A 330 g battery must not rattle in its bay when the robot carrying it lands hard.
- The door behind the pack leaves a gap of 3 mm to the pack's tail, which is 42 mm wide and 25 mm high. Both faces are flat, and their lower edges are level.
- This part fills the gap and must press the pack forward with about 20 N, six times its weight.
- The door has a notch 16 mm wide in its middle, open from 10 mm above the lower edge to the top. Leads and a pull tab pass there, so it must stay free.
- The part stays on the door when the door is taken off.
- Three a year.

The pack needs a spring with very little travel that also takes up tolerance. A sheet of self-adhesive foam on the door does both, and the laser cuts it without a die.

It is 4 mm thick, so the 3 mm gap squeezes it by a quarter. The outline is 39 × 23 mm with 2 mm corners. It stays 1 mm inside the pack's top and bottom edges and 1.5 mm inside its sides, so the foam cannot curl round them. The notch repeats the door's: 16 mm wide from 10 mm up.

What is left is a U of 39 × 23 − 16 × 14 = 673 mm². For 20 N the foam must give 20 / 673 = 0.03 MPa at a quarter squeeze, and that figure picks the grade. The force should be measured on the first one, because foams vary and settle.

CAD program (build123d, mm):

```python
"""Door pad, lying on its glued face; y is its height above the lower edge of door and pack."""

from build123d import *

BATTERY = (42, 135, 25)  # three cells, 4500 mAh; it slides out rearward
DOOR_H = 28.5
DOOR_NOTCH = (16, 10)
DOOR_PAD = (39, 23)
DOOR_PAD_T = 4


def door_notch():
    with BuildSketch() as notch:
        with Locations((0, DOOR_NOTCH[1])):
            RectangleRounded(DOOR_NOTCH[0], DOOR_H, 2, align=(Align.CENTER, Align.MIN))
    return notch.sketch


notch = door_notch()
with BuildPart() as pad:
    with BuildSketch():
        with Locations((0, BATTERY[2] / 2)):
            RectangleRounded(*DOOR_PAD, 2)
        add(notch, mode=Mode.SUBTRACT)
    extrude(amount=DOOR_PAD_T)

result = pad.part
```
